Design the rail that carries all the running gear on the right side of a 300 kg tracked robot.

- Positions are (x, z) in mm: nose towards −x, z above ground.
- It is welded to a flat, watertight 4 mm stainless hull side, whose edge at the bow slopes from (−515, 252) to (−370, 90). Swinging parts begin 17 outboard of that plate.
- Four suspension pivots: (−327, 144), (−243, 172), (−28, 172), (187, 172). Each has a 61.9 round foot to be located, and an M12 screw. Moment: 270 N m.
- Track drive at (462, 176): pilot 82.9, flange 116. On a 100 circle, six M8 screws pass into the hull, the first 30° above the horizontal, and five midway between them hold to the rail, with none at the rear.
- Idler lever: M12 at (−474, 165). Its jack screw stands on a 30 × 16 block, welded to the rail's face at (−440, 122).
- Three damper brackets: four M8 each, 27 × 36 apart, centred at x −166, 49 and 264, z 183. M10 bolt tips may protrude at (−238, 252), (−113, 252), (102, 252) and (317, 252).
- Two roller brackets: M8 pairs 26 apart at x −62 and 189, z 241.
- Wet, gritty use; 200 a year.

Everything bolts to one face, so the rail is a flat plate: 15 mm of 304, laser-cut and welded to the stainless hull side. Welding pulls plate out of true. The pivot seats and drive bore are therefore milled afterwards, in one set-up of the hull.

Each pivot foot sits in a recess 62 across and 2 deep, which locates it and leaves 13 mm of M12 thread, just over one diameter. The lower edge runs at z 152 along the middle, too high for feet that reach down to 141. Three round lobes of 74 carry the plate down to 135 there.

The drive has an 83 bore for its pilot and a 118 seat, 1 deep, for its flange. Six plain holes let the long screws through, and five are tapped. All the tapped holes go right through the rail. The hull side closes them, except the idler lever's, which lies 37 ahead of that plate's sloping edge. It opens outside the hull, so it lets no water in, but its screw needs thread locker to keep grit out of the thread. Clearance holes of 11 take the damper bolts' tips. A shallow groove runs along the face at z 210.

The part in CadQuery (millimetres):

```python
"""Right side rail.

Drawn flat: x is the robot's x, and y is the height above ground. The outer face, with the seats, is z = 0; the hull side lies against z = 15.
"""

import math
import cadquery as cq

SIDES = (-1, 1)  # left, right
CLEAR = {3: 3.4, 4: 4.5, 5: 5.5, 6: 6.6, 8: 9, 10: 11, 12: 13.5}


def polar(at, length, angle):
    return at[0] + length * math.cos(math.radians(angle)), at[1] + length * math.sin(math.radians(angle))


def circle_of(pcd, count, start=0, at=(0, 0)):
    return [polar(at, pcd / 2, start + 360 * k / count) for k in range(count)]


def corners(dx, dy, at=(0, 0)):
    return [(at[0] + a * dx / 2, at[1] + b * dy / 2) for a in SIDES for b in SIDES]


RAIL_T = 15
RAIL = [(-496, 150), (-450, 108), (-300, 108), (-270, 152), (380, 152), (415, 112), (518, 112), (518, 281), (-440, 281), (-496, 185)]
RAIL_SEAM = (-440, 390, 210, 4, 0.8)  # from, to, height, width, depth
RAIL_LOBE, PIVOT_RECESS, DRIVE_RECESS = 74, 2, 1  # the lobes' diameter, and the depths of the seats that are milled into the welded hull
BAND_T = 12
TREAD_H = 9
WHEEL_R = 56
AXLE_Z = TREAD_H + BAND_T + WHEEL_R
ROLLERS = [(-62, 326), (189, 326)]
SPROCKET = (462, 176)
ARM_L = 155
ARM_PITCH = 215
CRANK_PIVOT = (-327, 144)
PIVOTS = [CRANK_PIVOT] + [(-243 + k * ARM_PITCH, 172) for k in range(3)]
ARM_DROOP = math.degrees(math.asin((PIVOTS[1][1] - AXLE_Z) / ARM_L))
AXLES = [polar(p, ARM_L, -ARM_DROOP) for p in PIVOTS[1:]]
DAMPER_L = 175
DAMPER_LEANS = [20, 87.5, 87.5, 87.5]  # from the lower eye to the upper one
CRANK_EYE = (-402, 192)
LOWER_EYES = [CRANK_EYE] + AXLES
UPPER_EYES = [polar(p, DAMPER_L, a) for p, a in zip(LOWER_EYES, DAMPER_LEANS)]
BRACKET_BOLTS = corners(27, 36, (-53, -69))
ROLLER_BOLTS = [(s * 13, -85) for s in SIDES]
PIVOT_FOOT = 62
LEVER_PIVOT = (-474, 165)
DRIVE_PILOT = 83
DRIVE_PCD = 100
DRIVE_FLANGE = 116
HOUSING_BOLTS = circle_of(DRIVE_PCD, 6, at=SPROCKET)[1:]  # the housing's own screws, between those of the reducer


def bracket_bolts():
    return [(eye[0] + x, eye[1] + z) for eye in UPPER_EYES[1:] for x, z in BRACKET_BOLTS]


def roller_bolts():
    return [(at[0] + x, at[1] + z) for at in ROLLERS for x, z in ROLLER_BOLTS]


def make_side_rail():
    """It carries the whole running gear on seats that are machined after welding; the hull side behind it closes its tapped holes, all but the idler lever's."""
    x0, x1, z, width, depth = RAIL_SEAM
    lobes = cq.Workplane("XY").pushPoints(PIVOTS[1:]).circle(RAIL_LOBE / 2).extrude(RAIL_T)
    return (
        cq.Workplane("XY")
        .polyline(RAIL).close().extrude(RAIL_T)
        .edges("|Z").fillet(8)
        .union(lobes)
        .pushPoints([((x0 + x1) / 2, z)]).slot2D(x1 - x0 + width, width).cutBlind(depth)
        .pushPoints([SPROCKET]).circle(DRIVE_PILOT / 2).cutBlind(RAIL_T)
        .pushPoints([SPROCKET]).circle(DRIVE_FLANGE / 2 + 1).cutBlind(DRIVE_RECESS)
        .pushPoints(PIVOTS).circle(PIVOT_FOOT / 2).cutBlind(PIVOT_RECESS)
        .pushPoints(circle_of(DRIVE_PCD, 6, 30, SPROCKET)).circle(CLEAR[8] / 2).cutBlind(RAIL_T)
        .pushPoints(HOUSING_BOLTS).circle(8 / 2).cutBlind(RAIL_T)
        .pushPoints(PIVOTS + [LEVER_PIVOT]).circle(12 / 2).cutBlind(RAIL_T)
        .pushPoints(UPPER_EYES).circle(CLEAR[10] / 2).cutBlind(RAIL_T)
        .pushPoints(bracket_bolts() + roller_bolts()).circle(8 / 2).cutBlind(RAIL_T)
    )


result = make_side_rail()
```
